A drone's camera sits in a drum that tilts between two cheeks. The lid closes the drum's open side and carries the bearing on that side. Depths count inward from the drum's rim.
- Drum: bore of 82 mm. Three screw bosses stand 4 mm deep, 120° apart at radius 36, for 2 mm tapping screws with heads 3.8 mm wide and 1.7 high.
- Bearing: 4 × 9 × 4 mm, on the tilt axis, bonded in, outer face level with the rim. It runs on a fixed stub that reaches 4 mm deep.
- The fixed cheek passes 1 mm outside the rim, so nothing may stand out.
- Light loads, vibration, 120° of tilt.

With 1 mm to the cheek, everything must lie flush. The bearing needs a true seat, or the tilt will bind and the picture will jerk. I mill the lid from 6061-T6, which holds that seat closer than a printed part would.

The disc is 81.6 mm across, 0.2 mm clear all round in the drum. It is 4 mm thick, so it rests on the bosses and ends level with the rim.

Nothing centres the disc: its 2.5 mm screw holes leave 0.25 mm around each screw, so the bearing can sit 0.2 mm off the tilt axis. Over 120° of tilt it would then shift by 2 × 0.2 × sin 60° = 0.35 mm against the fixed stub, and bind. A closer disc would only follow the printed drum's bore, which may itself lie off the axis, so I keep the play and have each lid set true with it: with the screws still loose, turn the drum on its other side's bearing, shift the lid until this bearing's bore runs true within 0.02 mm on a dial gauge, and only then tighten. The bearing is then at most 0.01 mm off the axis and shifts by 2 × 0.01 × sin 60° = 0.017 mm, which the 3.98 mm stub's 0.02 mm of play in it takes up. A lid that has been off must be set again.

The bearing seat is 9.02 mm wide and 4 mm deep, the disc's whole thickness. A 15 mm boss therefore adds 2 mm on the inside. Its 7.4 mm hole leaves a step for the outer ring and stays clear of the inner one. The screw heads sink into recesses 4.8 mm wide and 2 mm deep, below the face.

The part in CadQuery (millimetres):

```python
"""Camera lid."""

import math
import cadquery as cq

BALL_R = 43
DRUM_WALL = 2
DRUM_LID_T = 4
LID_SCREW_R = 36
LID_ANGLES = (30, 150, 270)
HEAD_SEAT = 2


def polar(r, angle):
    return r * math.cos(math.radians(angle)), r * math.sin(math.radians(angle))


LID_SPOTS = [polar(LID_SCREW_R, a + 90) for a in LID_ANGLES]
LID_R, LID_BOSS_R, LID_H = BALL_R - DRUM_WALL - 0.2, 7.5, DRUM_LID_T + 2  # the play in the drum lets the bearing be set true before the screws are tightened
IDLER_SEAT_D, IDLER_SEAT_DEPTH = 9.02, 4

base = cq.Workplane("XY")

lid = (
    base.circle(LID_R).extrude(DRUM_LID_T)
    .union(base.circle(LID_BOSS_R).extrude(LID_H))
    .copyWorkplane(base).circle(IDLER_SEAT_D / 2).cutBlind(IDLER_SEAT_DEPTH)
    .copyWorkplane(base).circle(7.4 / 2).cutBlind(LID_H)
    .copyWorkplane(base).pushPoints(LID_SPOTS).circle(2.5 / 2).cutBlind(DRUM_LID_T)
    .copyWorkplane(base).pushPoints(LID_SPOTS).circle(4.8 / 2).cutBlind(DRUM_LID_T - HEAD_SEAT)
)

result = lid
```
